- Hollow pivot that holds together the two halves of a lamp arm's elbow and lets wires through.
- Datum: the upper half's flat face.
- Upper half: M10 x 1 thread, 11 mm deep. The wires' way above has its floor at 9 mm.
- Lower half: a web with an 11.5 mm bore, from 0.55 to 5.05 mm below the datum. A recess 16 mm across widens the top 1.05 mm of the bore. Under the web, in a 15 mm pocket, is a 0.5 mm washer 14.8 mm across. The lower wires' way begins 7.55 mm below the datum.
- Between the halves, a thrust washer 39 mm across. Inside it, in the recess, a wave washer of 12.2 mm bore presses the halves apart with 30 N, for drag.
- End play must be 0.04 to 0.07 mm, though web and washers vary by up to 0.2 mm in all.
- Fitted and set from below.
- Moment: 2.3 N·m lasting, 12.4 N·m for a moment.
- Wires in a 5.5 mm sleeve bend at 8 mm radius at both ends.
- 400 a year.

A shoulder would pass the 0.2 mm variation straight into the play. So the journal stops 1 mm short of the upper half, and the thread sets the play: nip up, back off a twentieth of a turn on the 1 mm pitch, and lock it with thread locker. That leaves 0.05 mm.

At 12.4 N·m the joint levers on the thrust washer's rim and the flange's edge, about 27 mm apart, which pulls with some 460 N. The weakest section is the thread relief, 8.6 mm outside and 7 mm inside. It sees about 120 MPa in tension and bending, so the spindle is turned from C45 steel.

The flange is 14.8 mm across and 2 mm thick, which brings its back level with the wires' way. A relief 1.3 mm wide under it lets the washer lie flat. The 7 mm bore clears the sleeve, and both mouths are countersunk. A socket takes a 7 mm hexagon key from below.

The model, in CadQuery:

```python
"""Elbow spindle. Its thread sets the end play, whatever web and washers measure. Flange and thrust washer carry the head's moment, with no spring between."""

import math

import cadquery as cq

LAMP_THREAD = (10, 1)
RELIEF_W, RELIEF_CUT, LEAD_IN, EDGE = 2, 1.4, 0.7, 0.3  # thread relief, thread chamfer, broken edge
NIPPLE_BORE = 7
MOUTH_D, STUD_MOUTH_D = 10, 7.8  # countersinks where the wires leave the spindles
RUN_PLAY = 0.05
THRUST_T = 0.5
ELBOW_BORE = 11.5
WEB_T = 4.5
FLANGE_D = 14.8
FLANGE_T = 2
END_PLAY = 0.05  # set on each elbow: the spindle is nipped up by hand, backed off a twentieth of a turn and thread-locked
SET_ROOM = 1  # the journal stops this far short of the upper half, which leaves the spindle free to be set
UNDERCUT_D, UNDERCUT_W = 10.8, 1.3  # relief under the flange, so that its washer lies flat
ELBOW_GAP = THRUST_T + END_PLAY
ELBOW_D = ELBOW_BORE - RUN_PLAY
FLANGE_Z = -ELBOW_GAP - WEB_T - THRUST_T
STUD_L, HEX_AF, HEX_DEPTH = 9, 7.1, 4.5  # socket for a 7 mm hexagon key

bottom = FLANGE_Z - FLANGE_T
thread_r = LAMP_THREAD[0] / 2
relief_r = thread_r - RELIEF_CUT / 2
bore_r = NIPPLE_BORE / 2

# Half section, radius against height
profile = [
    # flange
    (MOUTH_D / 2, bottom),
    (FLANGE_D / 2 - EDGE, bottom),
    (FLANGE_D / 2, bottom + EDGE),
    (FLANGE_D / 2, FLANGE_Z),
    # undercut and journal
    (UNDERCUT_D / 2, FLANGE_Z),
    (UNDERCUT_D / 2, FLANGE_Z + UNDERCUT_W),
    (ELBOW_D / 2, FLANGE_Z + UNDERCUT_W),
    (ELBOW_D / 2, -SET_ROOM),
    # male thread, with relief and lead-in
    (relief_r, -SET_ROOM),
    (relief_r, -SET_ROOM + RELIEF_W),
    (thread_r, -SET_ROOM + RELIEF_W),
    (thread_r, STUD_L - LEAD_IN),
    (thread_r - LEAD_IN, STUD_L),
    # bore, with a 90 degree countersink at each end
    (STUD_MOUTH_D / 2, STUD_L),
    (bore_r, STUD_L - (STUD_MOUTH_D / 2 - bore_r)),
    (bore_r, bottom + MOUTH_D / 2 - bore_r),
]

spindle = cq.Workplane("XZ").polyline(profile).close().revolve(360, (0, 0, 0), (0, 1, 0))

hex_socket = (
    cq.Workplane("XY")
    .workplane(offset=bottom)
    .polygon(6, HEX_AF / math.cos(math.pi / 6))
    .extrude(HEX_DEPTH)
)

result = spindle.cut(hex_socket)
```
